- Job: carry a benchtop laboratory cabinet on two rubber feet, one near each end. One piece runs under the front of the cabinet, one under the rear.
- Datum: the underside of the cabinet's 2 mm steel floor, midway between the two feet.
- Feet: 42 mm across, 25 mm high, M8 stud reaching 12 mm up; axes 425 mm left and right. The feet's top faces lie 28 mm below the floor.
- Room: 440 mm to each side at foot level; 41 mm ahead of the foot line to the plinth.
- Over the rear piece, four nuts 8 mm across sit under the floor, 230 to 403 mm to the right and within 7 mm of the foot line. Their screws reach 4.5 mm below the floor.
- Load: 88 kg in all. On an uneven bench two diagonal feet carry it, 430 N each.
- Indoors, dry; solvent drips are rare.
- 200 a year.

The piece has to bridge 28 mm between floor and feet, stay stiff over 850 mm and leave the floor's nuts free. A hat section does all three. It is folded from 2 mm DC01, 44 mm wide and 870 mm long, with 16 mm flanges that are spot-welded to the floor. Its hollow faces up, so the nuts hang inside it.

Half the weight, 430 N spread over 850 mm, gives 46 N m. The section has about 2,100 mm³, so the stress is near 22 MPa and the sag about half a millimetre.

The 44 mm bottom is just wider than the 42 mm foot, which therefore presses close to both webs and not only on the middle of the sheet. A weld nut inside, a hexagon DIN 929 M8, takes each foot's stud. It has a 10.5 mm collar that centres it in the sheet, so the hole at each foot is 10.5 mm. A 9 mm hole would pass the M8 stud, but it would be 1.5 mm too small for the collar. Laser cutting and four bends need no tooling. The powder coat follows the welding.

CAD program (CadQuery, mm):

```python
"""Skid. Hat section across the base, with a foot near each end. z = 0 is its underside, which lies on the feet, 28 mm below the underside of the floor"""

import cadquery as cq

HEAVY = 2  # sheet thickness; also its inner bend radius
FLOOR = 55
PLINTH = 25
SKID_HALF = 435
SKID_WIDTH = 44
SKID_FLANGE = 16
FOOT_X = 425

half, top = SKID_WIDTH / 2, FLOOR - PLINTH - 2 * HEAVY
edge = half + SKID_FLANGE
inner = half - HEAVY

skid = (
    cq.Workplane("YZ", origin=(-SKID_HALF, 0, 0))
    .polyline([
        (-edge, top), (-half, top), (-half, 0), (half, 0), (half, top), (edge, top),
        (edge, top + HEAVY), (inner, top + HEAVY), (inner, HEAVY),
        (-inner, HEAVY), (-inner, top + HEAVY), (-edge, top + HEAVY),
    ])
    .close()
    .extrude(2 * SKID_HALF)
)

# inside of the bends, then outside
skid = (
    skid.edges("|X exc (<Z or >Z)")
    .filter(lambda e: abs(e.Center().y) < half + SKID_FLANGE / 2)
    .fillet(HEAVY)
)
skid = (
    skid.edges("|X and (<Z or >Z)")
    .filter(lambda e: abs(e.Center().y) < half + SKID_FLANGE / 2)
    .fillet(2 * HEAVY)
)

# each takes the collar of an M8 weld nut
holes = (
    cq.Workplane("XY")
    .pushPoints([(-FOOT_X, 0), (FOOT_X, 0)])
    .circle(10.5 / 2)
    .extrude(HEAVY)
)

result = skid.cut(holes)
```
